The elbow of our exhibit robot is an open metal fork, and we want its rear closed below the servo so that the joint looks finished and fingers stay out. Forty a year.

Datum: middle of the fork's floor, inside; x along the elbow's axis, y to the rear, z up. The cheeks stand at x = ±26.5 and are 28 mm wide, centred on y = 0. They meet the floor in bends of 1.9 mm inside radius, so the floor is flat out to x = ±24.6. The axis is at z = 46.1. Two 6-32 screws are available through the floor at x = ±18. Two other screw heads, 5.7 mm in diameter and 3.5 mm high, stand at x = ±8 and must stay free.

With the arm straight, fixed parts above reach down to z = 35.1. As the forearm bends forward by 100°, a corner of them sweeps through the fork and ends at y = 14.1, z = 29.4. There is no load beyond a touch.

The sweeping corner decides where the wall can stand. It ends at y = 14.1, so I put the wall's inner face at y = 15, just behind the cheeks, and leave 0.9 mm. The wall is 33.6 mm high, which leaves 1.5 mm under the fixed parts when the arm is straight.

At the rear the wall alone keeps fingers out only while the arm is straight. Halfway through the bend the gap over the wall opens to 8.5 mm, which lets in a child's finger, and then it closes again. A taller wall would hit the fixed parts, so I ask the designer of the servo's bracket for a curved apron below them: a shell 2 mm thick, 49 mm wide like the cover and 18.5 mm in outer radius about the elbow's axis. With the arm straight it runs from y = -14.9 to y = 14.9, where it meets the bracket's lower edge at z = 35.1. The wall's top edge keeps √(15² + 12.5²) = 19.5 mm from the axis, so the gap stays at 1 mm all the way. The apron must be removable, since the servo goes in from below. The cover is to be used only together with it.

One nip remains. When the bent arm straightens, the wall's top edge comes up behind the apron to 1.5 mm below the fixed parts, and it would crush a finger laid there from outside. The apron doesn't prevent that, so a barrier must keep visitors out of the arms' reach whenever the servos have power.

It carries no load, so an L-shaped piece of PA12, 2.5 mm thick throughout, is enough. I print it in powder, as forty a year do not repay a mould.

The foot lies on the fork's floor and takes the two screws at x = ±18. Between them it is cut away over 23 mm, open to the front, so the other two screw heads stay free and can be reached with the cover in place. The cover is 49 mm wide and has 2 mm to each cheek, so it drops in without rubbing, and its foot ends 0.1 mm short of the bends.

The part in FreeCAD (millimetres):

```python
"""Elbow cover. Closes the fork below the servo; it stands on z = 0 with its wall at +y."""

import FreeCAD as App
import Part
from FreeCAD import Vector

SHEET = 1.9  # 2 mm sheet in the nearest stock gauge
SMALL_HOLE = 3.8
SOCKET_D = 22
FORK_W = 28
FORK_L = 48
COVER_T, COVER_W, COVER_TOP, COVER_REACH, COVER_BOLT = 2.5, 49, 12.5, 17.5, 18

wall = Part.makeBox(COVER_W, COVER_T, FORK_L - SHEET - COVER_TOP,
                    Vector(-COVER_W / 2, COVER_REACH - COVER_T, 0))

plate = Part.makeBox(COVER_W, FORK_W / 2 + COVER_REACH, COVER_T,
                     Vector(-COVER_W / 2, -FORK_W / 2, 0))
slot = Part.makeBox(SOCKET_D + 1, FORK_W, COVER_T,
                    Vector(-(SOCKET_D + 1) / 2, -COVER_T - FORK_W / 2, 0))
holes = [Part.makeCylinder(SMALL_HOLE / 2, COVER_T, Vector(x, 0, 0))
         for x in (-COVER_BOLT, COVER_BOLT)]
plate = plate.cut([slot] + holes)

cover = wall.fuse(plate).removeSplitter()

result = cover
Part.show(result)
```
